A transformer's cover is bolted to the tank's rim over a rubber seal. Whoever tightens the bolts must not be able to crush that seal. Design the stop for the rim's short sides; there are two on each tank, so 600 a year.

All distances are inward from the rim's outer edge, where the cover, a 10 mm plate of S235, ends too. The seal is 46 wide and 8 thick when free, starts 14 inward, and should be squeezed by a quarter. It needs room to spread. M12 bolts stand 29 inward at a pitch of 83; allow for 40 kN from each. The rim is 720 across on this side. Stops along its two long sides already take up the outermost 6 mm at either end.

Rain reaches the joint, and the rim gets as hot as the oil, up to 100 °C.

The stop's height sets the squeeze: a quarter off 8 mm leaves 6 mm. Steel keeps that height under load and heat, so the part is a bar of S235, welded to the rim and painted with the tank against the rain.

Its width is limited by the seal. Rubber keeps its volume, so a 46 mm strip pressed from 8 to 6 mm grows to 46 × 8 / 6 = 61.3 mm, about 7.7 mm more on each side. A bar 6 mm wide at the rim's edge leaves 8 mm free; one of 8 mm would leave 6 and be pushed by the seal.

Height and width are thus both 6 mm.

The length is 720 - 2 × 6 = 708 mm, which closes the frame between the long stops.

The bar alone doesn't keep the seal from being crushed. The bolts pull 26 mm inward of its middle, so the cover tips over it and squeezes the seal's inner side by more than a quarter; to stay flat without leaning on the seal, the cover would have to bear 40 kN × 26 mm = 1.04 kNm at each bolt, which makes 750 MPa in a plate that yields at 235. So the bar has a tongue for each of the nine bolts in its row, 24 mm wide and as high as the bar. It reaches 12 mm past the bolt, which goes through it in a 14 mm hole. The 24 mm circle round that hole is enough to take the 40 kN, at 134 MPa. Loose rings would bear as much, but one could be left out. Bar and tongues are cut in one piece from 6 mm plate.

The seal's designer is asked for a notch round each tongue, 30 mm wide, from the seal's outer edge to 44 mm inward, with 11 mm corner radii. It clears the tongue by 3 mm and leaves 16 mm of rubber inside it, which grows by 2.7 mm on each side. Between two tongues, 53 × 30 mm of rubber grows to 2120 mm² and has 59 × 38 = 2242 mm² of room. The long stops' designer is asked for the same tongues at the bolts between the corners, since the cover tips there too.

The model, in CadQuery:

```python
"""End stop bar. The origin is the middle of the bar's underside, 3 mm inward from the rim's outer edge; the tongues point inward, toward -x."""

import cadquery as cq

TANK_Y = 305
RIM_W = 60
RIM_INSET = 5
MOUTH_Y = TANK_Y - RIM_INSET
STOP = 6
BOLT_INSET = 29  # from the rim's outer edge
BOLT_PITCH = 83
BOLT_HOLE = 14
TONGUE_W = 24
TONGUE_R = 8
COVER_Y = MOUTH_Y + RIM_W
length = STOP
width = 2 * (COVER_Y - STOP)
thickness = STOP
bolt_x = STOP / 2 - BOLT_INSET
tip_x = bolt_x - TONGUE_W / 2
bolt_ys = [k * BOLT_PITCH for k in range(-4, 5)]  # the outer two stand in the rim's corners

# The tongues bear the bolts' pull right under the heads, so the cover can't tip onto the seal
tongues = cq.Workplane("XY").pushPoints([(tip_x / 2, y) for y in bolt_ys]).rect(-tip_x, TONGUE_W).extrude(thickness)
holes = cq.Workplane("XY").pushPoints([(bolt_x, y) for y in bolt_ys]).circle(BOLT_HOLE / 2).extrude(thickness)

bar = cq.Workplane("XY").box(length, width, thickness, centered=(True, True, False))
result = bar.union(tongues).edges("|Z and <X").fillet(TONGUE_R).cut(holes)
```
